The waist and shoulder of a painting robot need a fixed end to their travel, in case the controller overruns it. At the waist this part turns with the joint and hits a fixed buffer on either side; at the shoulder it stands still, and the buffers turn with the arm.

- It mounts under a reducer's flange. Datum: a 16 mm dowel, 176.5 mm from the joint's axis, that stands 15 mm out of the flange.
- Two M12 screws pass through the flange at the same radius, 11.25° to each side of the dowel. Heads are 18 mm across and 12 high.
- The buffers have radial end faces 26 mm wide, from 22 to 59 mm below the flange. Their faces lie 166° each way from the dowel at the waist and 146° at the shoulder. The joints must stop at 161° and 141°.
- The lug between the buffers reaches up to 21 mm below the flange; the floor is at 60 mm. Free radius: 162.5 to 197 mm.
- Peak drive torque: 7,000 N m.
- 800 a year, in a closed, dry recess.

Stopping 5° before the buffer's angle, both ways, fixes a tooth with radial flanks 5° each side of the dowel. It is about 31 mm thick at the dowel's radius and 26 mm wide, like the buffer.

The force is 7,000 / 0.1765 = 39.7 kN. It acts about 21.5 mm below the tooth's root, so bending is 39,700 × 21.5 / (26 × 31² / 6) ≈ 205 MPa. Quenched and tempered 42CrMo4 carries that with room for impact, and a 3 mm radius eases the root. The dowel takes the shear: 39,700 / 201 mm² = 197 MPa.

Two ears, 18 mm thick, reach the screws and pass 3 mm above the lug. The heads sink flush into 12 mm counterbores, since heads standing proud would strike it. The whole dog is 57 mm high and clears the floor by 3 mm.

It is milled from bar that is already tempered, so no heat treatment distorts it, then zinc plated. The dowel's hole is reamed last, since 8 µm of zinc would take 16 µm off its bore.

CAD program (CadQuery, mm):

```python
"""Main stop dog, drawn upside down: the origin is the dowel's centre on the face that meets the flange, and z points away from the flange."""

import math
import cadquery as cq

DRILL_POINT = 118
CLEAR = 13.5
HEAD = 18  # ISO 4762


def polar(r, angle):
    return r * math.cos(math.radians(angle)), r * math.sin(math.radians(angle))


count, r, thread = 16, 176.5, 12  # case screws
wide = 26
ear = 18
high = 57
tooth = 5
dowel = (16, 30)
DOG_ROOT = 3

axis = (-r, 0, 0)  # the joint's axis, seen from the dog's dowel
half = 180 / count
x, y = polar(r, half)
dx, dy = polar(wide / 2, half + 90)
inner, outer = r - wide / 2, r + wide / 2

dog = (
    cq.Workplane("XY", origin=axis)
    .moveTo(*polar(outer, -half))
    .threePointArc((outer, 0), polar(outer, half))
    .threePointArc((x + dx, y + dy), polar(inner, half))
    .threePointArc((inner, 0), polar(inner, -half))
    .threePointArc((x + dx, -y - dy), polar(outer, -half))
    .close()
    .extrude(high)
)

# The tooth's two flanks
flank = (
    cq.Workplane("XY")
    .box(2 * wide, 2 * high, high, centered=(True, False, False))
    .edges("<Y and <Z")
    .fillet(DOG_ROOT)
    .translate((0, 0, ear))
    .rotate(axis, (-r, 0, 1), tooth)
)
dog = dog.cut(flank).cut(flank.mirror("XZ"))

dog = (
    dog.copyWorkplane(cq.Workplane("XY", origin=(-r, 0, ear)))
    .pushPoints([(x, y), (x, -y)])
    .cboreHole(CLEAR, HEAD + 1, thread)
)

# Reamed dowel hole, with the drilled core beyond it
reamed = dowel[1] / 2 + 0.5
core = dowel[0] / 2 - 0.2
drilled = reamed + 0.6
dowel_hole = (
    cq.Workplane("XZ")
    .polyline([
        (0, 0),
        (dowel[0] / 2, 0),
        (dowel[0] / 2, reamed),
        (core, reamed),
        (core, drilled),
        (0, drilled + core / math.tan(math.radians(DRILL_POINT / 2))),
    ])
    .close()
    .revolve(360, (0, 0), (0, 1))
)

result = dog.cut(dowel_hole)
```
